Cold refrigerant gas leaves a chiller's evaporator near the top and must be led down to a tee above the suction accumulator. Design that pipe.

Datum: the centre of the evaporator socket's mouth; x to the front, y to the right, z up.

- The evaporator's socket opens to the rear. The tee's socket opens upward, with its mouth at (−65, 72, −551). Both are 15 mm deep and take 22.22 mm tube.
- A temperature bulb, 12 × 60 mm, is strapped along a straight upright stretch, with its middle at z −338. Liquid is injected at the tee, and must not reach the bulb.
- Oil travels with the gas and must drain to the accumulator.
- The compressor draws up to 16 m³/h.
- R-507 down to −28 °C; up to 20 bar at standstill.
- The fittings are copper and copper-brazed stainless steel.
- 40 a year.

The pipe has to drop 551 mm and step 72 mm aside without a pocket that holds oil. I use 22.22 mm copper tube, bent cold and brazed into both sockets.

It leaves the evaporator level, turns down through 90°, and makes the sidestep on a slope, 72 mm across in 138 mm of fall. A second bend of about 28° brings it upright. A level sidestep of 72 mm would be too short for two bends of 45 mm radius, and would let oil lie. Here no stretch rises.

The last leg is straight for more than 400 mm. It gives the bulb a full-length seat, with its middle 213 mm above the tee's mouth and so well upstream of the injected liquid.

The wall is 1.6 mm. At 20 bar that gives 2 × 19 / (2 × 1.6) = 12 MPa, low for soft copper. The 19 mm bore passes 16 m³/h at 0.00444 / 0.000284 = 16 m/s. Both bends have a 45 mm radius, which leaves 20 mm of straight tube outside the evaporator's socket.

CAD program (CadQuery, mm):

```python
"""Suction tube. The origin is the middle of its upper end, at the bottom of the evaporator's socket: 15 mm in front of the brief's datum."""

import math
import cadquery as cq

UP = cq.Vector(0, 0, 1)
CU_7_8 = dict(d=22.22, wall=1.6, bend=45, socket=15)  # bend: centre-line radius; socket: how deep it sits in a fitting
TUBE = 32
BASE_Z = 128
HALF = TUBE / 2
DECK_Z = BASE_Z + TUBE
DECK_T = 5
FLOOR = DECK_Z + DECK_T
STAND_X = -83
BAR_T = 6
RETURN = (0, 1258)
HX_PAD_T = 15
ACCUMULATOR = cq.Vector(-275, 122, FLOOR + HX_PAD_T)
ACCUMULATOR_PORTS = 35
HX_PORTS = (50, 466)
HX_PLATES = 40
HX_PLATE_T = 0.4
HX_GAP = 2
HX_COVER_T = 4
HX_PITCH = HX_GAP + HX_PLATE_T
HX_T = HX_PLATES * HX_PITCH + 2 * HX_COVER_T
HX_STUB = 21
HX_X = STAND_X - HALF - BAR_T - HX_PAD_T
HX_MOUTH = HX_X - HX_T - HX_STUB
HX_HIGH = RETURN[1]
COLD_Y = RETURN[0] + HX_PORTS[0]
TEE_REACH = 12
SUCTION_TEE = cq.Vector(ACCUMULATOR.x - ACCUMULATOR_PORTS, ACCUMULATOR.y, 680)
KNEE_Z = 1120  # height of the corner where the slope meets the upright last leg


def route(start, *moves):
    """The corners of a tube: each move is a point, or names the coordinates that change."""
    points = [cq.Vector(start)]
    for move in moves:
        last = points[-1]
        points.append(cq.Vector(move.get("x", last.x), move.get("y", last.y), move.get("z", last.z)) if isinstance(move, dict) else cq.Vector(move))
    return points


def in_exchanger(stock, y, z):
    return cq.Vector(HX_MOUTH + stock["socket"], y, z)


SUCTION_LINE = route(in_exchanger(CU_7_8, COLD_Y, HX_HIGH), dict(x=SUCTION_TEE.x), dict(y=SUCTION_TEE.y, z=KNEE_Z), SUCTION_TEE + UP * TEE_REACH)


def centre_line(points, bend):
    """Straight lengths joined by tangent arcs of the bend radius."""
    edges = []
    start = points[0]
    for before, corner, after in zip(points, points[1:], points[2:]):
        way_in = (corner - before).normalized()
        way_out = (after - corner).normalized()
        setback = bend * math.tan(way_in.getAngle(way_out) / 2)
        arc_start = corner - way_in * setback
        arc_end = corner + way_out * setback
        edges.append(cq.Edge.makeLine(start, arc_start))
        edges.append(cq.Edge.makeTangentArc(arc_start, way_in, arc_end))
        start = arc_end
    edges.append(cq.Edge.makeLine(start, points[-1]))
    return cq.Wire.assembleEdges(edges)


def swept(points, d, wall, bend):
    return (
        cq.Workplane(cq.Plane(origin=points[0], normal=points[1] - points[0]))
        .circle(d / 2)
        .circle(d / 2 - wall)
        .sweep(centre_line(points, bend))
    )


result = swept([p - SUCTION_LINE[0] for p in SUCTION_LINE], CU_7_8["d"], CU_7_8["wall"], CU_7_8["bend"])
```
